We need the foot of a small finger-operated force-feedback device. It stands loose on a table and carries a tower with two motors.

Zero is midway between two upright spindles; y runs forward, to the finger.

- Spindles at x = ±13, y = 0. Each ends in a flanged bearing, 7 mm outside and 3 wide, whose flange of 8.1 x 0.8 mm rests on the top face.
- Two tower legs at x = ±21, y = -15.5, with spigots 4.98 mm in diameter and 1.5 long. They line this part up with the tower.
- A front post at x = 0, y = 21.5.
- Legs and post are held by M3 cap screws from below.
- The finger works at x = ±30, y = 65 to 105, and may press down with 20 N. The device must not tip.
- The whole device weighs about 0.8 kg. Keep within 150 x 150 mm.

One a year.

Tipping sets the outline. The plate reaches 110 mm forward and 54 mm to each side, so the finger's whole field lies above it and a press cannot tip it. With 20 mm behind the spindles that makes 108 x 130 mm.

Thickness comes from the screws. The M3 heads sink 3.2 mm into the underside, the leg spigots need seats 1.6 mm deep from above, and 6 mm leaves 1.2 mm between them for the head to pull on.

The bearing holes are 7.02 mm, for a bonded seat, and go right through. They and the 5 mm leg seats are milled in one set-up from above, because they line the spindles up with the tower. Small 0.2 mm chamfers leave a land for the narrow flanges.

A recess of 100 x 74 mm, only 0.4 deep, marks the working field. The plate is 6061-T6.

The model, in OpenSCAD:

```openscad
// Master base. z = 0 is its underside; y runs backward here, away from the finger, against the brief's y.

$fn = 96;

BASE_W = 108;
BASE_D = 130;
BASE_T = 6;
FIELD_EDGE = 4;
FIELD_D = 74;
FIELD_DEPTH = 0.4;
FIELD_R = 6;
TOWER_BACK = 20;
TOWER_PILLAR_AT = [for (y = [15.5, -25], x = [-21, 21]) [x, y]];  // the rear pair first
FRONT_POST_AT = [0, -21.5];
LEG_SPIGOT_D = 5;
LEG_SEAT_DEPTH = 1.6;
BASE_CBORE_D = 6;
BASE_CBORE = 3.2;
MASTER_X = 13;
MASTER_BEARING = [3, 7, 3, 4.3, 8.1, 0.8];  // F683: bore, outside, width, inner ring, flange and its thickness
CLEARANCE = 3.4;  // M3
SMALL_LEAD_IN = 0.2;
BOND = 0.02;  // play of a seat that is bonded with retaining compound; a press would take the clearance out of such thin rings
MASTER_SEAT = MASTER_BEARING[1] + BOND;
SIDES = [-1, 1];  // left, right

FIELD_Y = TOWER_BACK - BASE_D + FIELD_EDGE + FIELD_D / 2;
REAR_PILLAR_AT = [TOWER_PILLAR_AT[0], TOWER_PILLAR_AT[1]];
eps = 0.01;

module rounded_rectangle(w, d, r) {
    offset(r = r)
        square([w - 2 * r, d - 2 * r], center = true);
}

// screw hole with its counterbore in the underside
module screw_hole() {
    translate([0, 0, -eps]) {
        cylinder(d = CLEARANCE, h = BASE_T + 2 * eps);
        cylinder(d = BASE_CBORE_D, h = BASE_CBORE + eps);
    }
}

// hole down from the top face, with a lead-in at its mouth
module top_hole(d, depth) {
    translate([0, 0, BASE_T - depth])
        cylinder(d = d, h = depth + eps);
    translate([0, 0, BASE_T - SMALL_LEAD_IN])
        cylinder(r1 = d / 2, r2 = d / 2 + SMALL_LEAD_IN + eps, h = SMALL_LEAD_IN + eps);
}

module base() {
    difference() {
        translate([0, TOWER_BACK - BASE_D / 2, 0])
            linear_extrude(BASE_T)
                rounded_rectangle(BASE_W, BASE_D, 1);

        // the finger's working field
        translate([0, FIELD_Y, BASE_T - FIELD_DEPTH])
            linear_extrude(FIELD_DEPTH + eps)
                rounded_rectangle(BASE_W - 2 * FIELD_EDGE, FIELD_D, FIELD_R);

        for (at = concat(REAR_PILLAR_AT, [FRONT_POST_AT]))
            translate(at)
                screw_hole();

        // seats for bearings F683
        for (s = SIDES)
            translate([s * MASTER_X, 0, 0])
                top_hole(MASTER_SEAT, BASE_T + eps);

        for (at = REAR_PILLAR_AT)
            translate(at)
                top_hole(LEG_SPIGOT_D, LEG_SEAT_DEPTH);
    }
}

base();
```
